Upper right-hand side plate of a robot's shank, from the knee servo down to a splice. Four are needed a year. Datum: the knee axis in the plane of the servo's disc face; x forward, y up the shank, z outward.

- Servo disc: 28 across, face at z = 0, M2.5 threads on a 22 circle. Its 10 mm boss stands 2 proud.
- Splice: the lower side plate's outer face is also at z = 0. M2 screws at x = ±5.5, y = -80 and -86. The lower two stand in 3 mm sleeves, which locate the joint.
- A helper spring in front of the shank hooks in at y = -56, z = -5, about 15 ahead of the centreline. It pulls up to 3.6 N.
- The servo stalls at 7.3 N m, and this plate may have to take all of it.

Disc and splice lie in one plane, so the plate stays flat and only the spring asks for a fold. I cut it from 2 mm 5052-H32.

It tapers from 35 wide at the knee to 24.5 at the splice. The weakest section is at the two edge slits beside the splice, where 19.5 mm remain. Even the full 7.3 N m there gives 7,300 / (2 × 19.5² / 6) = 58 MPa, well under yield.

The boss sits in a 10.2 slot that is open at the top, and its 2 mm height ends flush with the sheet. Five M2.5 screws on the lower half of the circle hold the disc. The plate ends 3.2 above the axis.

Part of the front edge, 49 long, is folded 11 inward. This lip brings the 2.5 mm hook hole to z = -5 without a separate bracket. The sleeve holes are drilled to size.

CAD program (CadQuery, mm):

```python
"""Knee plate right. The tapered upper half of the shank; the fold along its front edge takes a knee spring."""

import math
import cadquery as cq

SHEET = 2
RADIUS = 2  # inside a fold
CLEAR = {2: 2.2, 2.5: 2.7}  # clearance holes, ISO 273
BOSS_PLAY = 0.2  # a hole round a horn's boss
RELIEF = 2  # slot at the end of a fold
LIP = 11  # a plain flange, over the outside
HOOK_HOLE = 2.5
HORN_FACE, HORN_CIRCLE, HORN_BOSS = 23, 22, 10  # Dynamixel MX-64 case and HN05 horn
RING_HALF = range(180, 361, 45)
LEG_W, KNEE_W, PAST_AXIS = 24.5, 35, 3.2
BLOCK_H = 12
BLOCK_PITCH, SLIT_L = (11, 6), 2.5
SLEEVE_D = 3
SHANK_BLOCK_Z = -83
KNEE_LIP = (-25, -74)
KNEE_HOOK_Z, KNEE_HOOK_Y = -56, 18
Z = cq.Vector(0, 0, 1)


def ring(circle, angles):
    """Places on a horn's screw circle."""
    return [(circle / 2 * math.cos(math.radians(a)), circle / 2 * math.sin(math.radians(a))) for a in angles]


def both(points):
    """The points, and their mirror images across x = 0."""
    return [(s * x, y) for x, y in points for s in (-1, 1)]


def symmetric(half):
    """An outline from its half on +x."""
    return [*half, *[(-x, y) for x, y in reversed(half)]]


FOLD = RADIUS + SHEET  # what a fold takes of the outside size


def block_screws(z):
    return both([(BLOCK_PITCH[0] / 2, z + s * BLOCK_PITCH[1] / 2) for s in (-1, 1)])


def block_sleeves(z):
    return both([(BLOCK_PITCH[0] / 2, z - BLOCK_PITCH[1] / 2)])


KNEE_PLATE_END = SHANK_BLOCK_Z - BLOCK_H / 2


def knee_edge(z):
    """The front edge of a knee plate at that height."""
    return KNEE_W / 2 + (LEG_W - KNEE_W) / 2 * (z - PAST_AXIS) / (KNEE_PLATE_END - PAST_AXIS)


along = cq.Vector(knee_edge(KNEE_LIP[1]) - knee_edge(KNEE_LIP[0]), KNEE_LIP[1] - KNEE_LIP[0], 0).normalized()
out = Z.cross(along)
start, end = (cq.Vector(knee_edge(z), z, 0) - out * (FOLD - 1) for z in KNEE_LIP)
before, after = start - along * RELIEF, end + along * RELIEF
seat_d = HORN_BOSS + BOSS_PLAY

plate = (
    cq.Workplane("XY")
    .polyline(symmetric([(LEG_W / 2, KNEE_PLATE_END), (KNEE_W / 2, PAST_AXIS)]))
    .close()
    .extrude(SHEET)
    .edges("|Z")
    .edges(">Y")
    .fillet(2)
)

# room for the fold, with a relief slot at each end
plate = plate.cut(
    cq.Workplane("XY")
    .polyline([
        before - out, start - out, start, end, end - out, after - out,
        after + out * FOLD, before + out * FOLD,
    ])
    .close()
    .extrude(SHEET)
)

# An open seat for the horn's boss, and the horn's screws
plate = (
    plate.pushPoints([(0, seat_d / 2)])
    .slot2D(2 * seat_d, seat_d, 90)
    .cutBlind(SHEET)
    .pushPoints(ring(HORN_CIRCLE, RING_HALF))
    .circle(CLEAR[2.5] / 2)
    .cutBlind(SHEET)
)

# The two sleeves locate a plate on its block and carry the leg's bending; the screws only clamp.
plate = (
    plate.pushPoints(block_screws(SHANK_BLOCK_Z))
    .circle(CLEAR[2] / 2)
    .cutBlind(SHEET)
    .pushPoints(block_sleeves(SHANK_BLOCK_Z))
    .circle(SLEEVE_D / 2)
    .cutBlind(SHEET)
)

# Slits in both edges of an outer plate; as wide as the sheet is thick.
plate = (
    plate.pushPoints(both([(LEG_W / 2, SHANK_BLOCK_Z)]))
    .rect(2 * SLIT_L, RELIEF)
    .cutBlind(SHEET)
)

# the fold and its leg
s = math.sqrt(0.5)
flange = (
    cq.Workplane(cq.Plane(origin=end + Z * SHEET, xDir=out, normal=out.cross(-Z)))
    .moveTo(0, 0)
    .threePointArc((FOLD * s, FOLD - FOLD * s), (FOLD, FOLD))
    .lineTo(FOLD, LIP)
    .lineTo(RADIUS, LIP)
    .lineTo(RADIUS, FOLD)
    .threePointArc((RADIUS * s, FOLD - RADIUS * s), (0, SHEET))
    .close()
    .extrude((end - start).Length)
)

hook_hole = (
    cq.Workplane(cq.Plane(origin=(knee_edge(KNEE_HOOK_Z), KNEE_HOOK_Z, KNEE_HOOK_Y - HORN_FACE), normal=out))
    .circle(HOOK_HOLE / 2)
    .extrude(1.5 * SHEET, both=True)
)

result = plate.union(flange).cut(hook_hole)
```
